Rolls of stretch film stand upright on a free-turning spindle in a pallet wrapper. Its lowest piece carries the roll and is needed 1,500 times a year. Heights are from the painted steel plate it stands on.

- It turns on a fixed steel pin of 25.4 mm, at under 250 turns a minute, without oil that could spoil the film.
- The roll weighs up to 20 kg. Its cardboard core is 76 mm inside, and its lower end must stand at 42 mm.
- Above it, from 62 mm, sits an aluminium tube of 69.85 mm outside diameter, bored 64.55 mm for a depth of 18 mm. The two must turn as one.
- Film should come off with little drag.

The piece is bearing and seat in one, so I make it of acetal, which slides on dry steel. The plate's paint must be masked off for 50 mm across, round the pin, or the ring would wear through it. It turns on the pin with 0.24 mm of play in diameter and stands on a ring 44 mm across. That ring carries 200 N at 200 / 1,004 mm² = 0.2 MPa. Keeping it small keeps the drag low: at a friction of 0.2 it costs under 1 N m.

A 44 mm neck rises from this ring, then a cone widens to a 112 mm flange, whose top at 42 mm carries the core's end. Above it a 75.5 mm shoulder centres the core with half a millimetre to spare.

The top is a 64.63 mm spigot, 15 mm long. It is 0.08 mm larger than the tube's bore, so it presses in. A chamfer leads it in.

The press fit alone won't keep the two turning as one. On this diameter acetal shrinks about 0.0056 mm per degree more than aluminium, so 14 degrees below the temperature of assembly the spigot is loose. So a 4 x 12 mm spring pin, driven in flush at 70 mm, locks them. Its 4 mm hole is drilled 13 mm deep, through the tube's wall into the spigot, once they are pressed together; the model shows the spigot's share of it. I ask the tube's designer to put the same hole on the tube's drawing, 8 mm above its lower end. At the spigot's radius, 1 N m of drag loads the pin with only 1 / 0.0323 = 31 N.

The wall is up to 25 mm thick, which would sink and warp if moulded. Turning from bar keeps the fits true.

The model, in CadQuery:

```python
"""Spindle foot. The top of the plate it stands on lies at z = 52.94 (BASE_TOP)."""

import cadquery as cq

T8 = 7.94
AXLE_D = 25.4
TUBE_WALL = 3
BASE_Z = 45
BASE_TOP = BASE_Z + T8
ROLL_Z = 95
ROLLER_TUBE = 69.85

TUBE_SEAT = (0.35, 18)  # the tube's end is bored so much wider on the radius, and so deep
TUBE_SEAT_R = ROLLER_TUBE / 2 - TUBE_WALL + TUBE_SEAT[0]
SPIGOT_R = TUBE_SEAT_R + 0.04  # so much over the tube's bore on the radius, for the press fit
SPINDLE_PIN, SPINDLE_TOP, CORE_R = AXLE_D, 505, 37.75  # film core of 76 mm
SPINDLE_TUBE = (ROLL_Z + 20, SPINDLE_TOP - 60)
LOCK_D, LOCK_DEPTH, LOCK_Z = 4, 13, BASE_TOP + 70  # hole for a 4 x 12 spring pin, drilled from the tube's outside once the two are pressed together

bore, r, z = SPINDLE_PIN / 2 + 0.12, SPIGOT_R, SPINDLE_TUBE[0]
foot = (
    cq.Workplane("XZ")
    .polyline([
        (bore, BASE_TOP), (22, BASE_TOP), (22, ROLL_Z - 18), (56, ROLL_Z - 8),
        (56, ROLL_Z - 1), (55, ROLL_Z), (CORE_R, ROLL_Z), (CORE_R, z - 2),
        (CORE_R - 2, z), (r, z), (r, z + 13), (r - 1, z + 15), (bore, z + 15),
    ])
    .close()
    .revolve(360, (0, 0), (0, 1))
)
lock_hole = (
    cq.Workplane("YZ", origin=(ROLLER_TUBE / 2 - LOCK_DEPTH, 0, LOCK_Z))
    .circle(LOCK_D / 2)
    .extrude(LOCK_DEPTH)
)

result = foot.cut(lock_hole)
```
